Three rear posts in the upper frame of a wafer inspection machine stand on a 40 mm wide steel rail and carry a 25 mm wide one, 753.5 mm higher. Measured from the lower end, the left two hold an electrics plate between them, whose side flanges have 5.5 mm holes at 110 and 670 mm, in line with the posts' middle, and behind them a service panel on 20.5 mm spacers, with central holes at 274 and 599 mm; the third, at the right corner, carries neither but meets a 40 mm high deck beam at its foot, and the two corner posts meet a 40 mm high side rail in front, from 148.5 mm up. The electrics weigh about 30 kg, roof and filters about 60 kg over eight supports, and 180 posts are needed a year for clean-room use.

One post has to suit three places. It is S235 box section, 40 × 40 with a 5 mm wall, sawn to 753.5, welded in and powder coated with the frame.

The electrics plate meets the left post on its right side and the next post on its left side. So the M5 holes at 110 and 670 go through both side walls, and one drilling jig serves all. The right corner post gets the same holes and doesn't use them; that is simpler than a second part. Two more M5 holes in the rear wall, at 274 and 599, take the service panel.

The wall is as thick as the screws, which gives six turns of thread. Strength would allow far less: even if the whole roof stood on one post, 600 N / 607 mm² at the side holes is 1 MPa. The electrics put about 300 / 4 = 75 N on each screw.

CAD program (FreeCAD, mm):

```python
"""Upper post."""

import FreeCAD as App
import Part
from FreeCAD import Vector

SHEET = 1.52
HEIGHT = 1570
TUBE = 40
LIGHT = 25
TAPPED_WALL = 5
HALF = TUBE / 2
MID_Z0 = 750
MID_Z1 = MID_Z0 + TUBE
TOP_Z1 = HEIGHT - SHEET
TOP_Z0 = TOP_Z1 - LIGHT
GEAR_PLATE_SCREWS_Z = (900, 1460)
SERVICE_SCREWS_Z = (1064, 1389)


def oblong(wide, high, length, radius):
    """A bar along z, centred on the axis, with its long edges rounded."""
    bar = Part.makeBox(wide, high, length, Vector(-wide / 2, -high / 2, 0))
    upright = [e for e in bar.Edges if e.BoundBox.ZLength > length / 2]
    return bar.makeFillet(radius, upright)


def tube(length, wide, high, wall):
    """Box section from the origin along z."""
    outside = oblong(wide, high, length, 1.5 * wall)
    inside = oblong(wide - 2 * wall, high - 2 * wall, length, 0.5 * wall)
    return outside.cut(inside)


post = tube(TOP_Z0 - MID_Z1, TUBE, TUBE, TAPPED_WALL)
holes = [Part.makeCylinder(5 / 2, HALF, Vector(0, 0, z - MID_Z1), Vector(0, 1, 0))
         for z in SERVICE_SCREWS_Z]
holes += [Part.makeCylinder(5 / 2, TUBE, Vector(-HALF, 0, z - MID_Z1), Vector(1, 0, 0))
          for z in GEAR_PLATE_SCREWS_Z]

result = post.cut(holes)
Part.show(result)
```
